- This part closes the top or bottom of a welded box girder between the girder's front and back plates.
- Datum: the inner face of the front plate. The back plate's inner face is 478 mm behind it.
- The girder is 650 mm high and made in bays of 2048 mm. The next deck butts against each end that has a neighbour.
- Upright ribs stand every 680 mm inside, one of them in the middle of the bay.
- Load: the girder's bending puts up to 22 kN lengthwise through the part, pushing on top and pulling below.
- The girder is stress-relieved after welding.
- Needed: 36 a year.

A plain rectangle does the job: 2048 x 478 mm, 10 mm thick, laser cut from S355 plate. The long edges fit between front and back plates, so both seams can be welded from outside.

The load is small for this section: 22,000 N / (478 x 10 mm) = 4.6 MPa. Thickness is there for the girder's stiffness, which grows with the area of its top and bottom. It also keeps the panel flat between ribs 680 mm apart while it is welded.

There are no holes or folds. The same piece then serves above and below, either way up.

The part in CadQuery (millimetres):

```python
"""Bridge deck.

x runs along the girder. The origin is the middle of the lower face; the front plate's inner face lies at y = -239.
"""

import cadquery as cq

BEAM_X = 2900
LEG_W = 320
LEG_WALL = 12
LEG_OUT = LEG_W / 2 + LEG_WALL
BRIDGE_D = 500
BRIDGE_END = BEAM_X + LEG_OUT
BAY = 2 * BRIDGE_END / 3  # skins are butt-welded from lengths that fit the laser
FACE_T = 12
SKIN_T = 10
DECK_W = BRIDGE_D - FACE_T - SKIN_T

result = cq.Workplane("XY").box(BAY, DECK_W, SKIN_T, centered=(True, True, False))
```
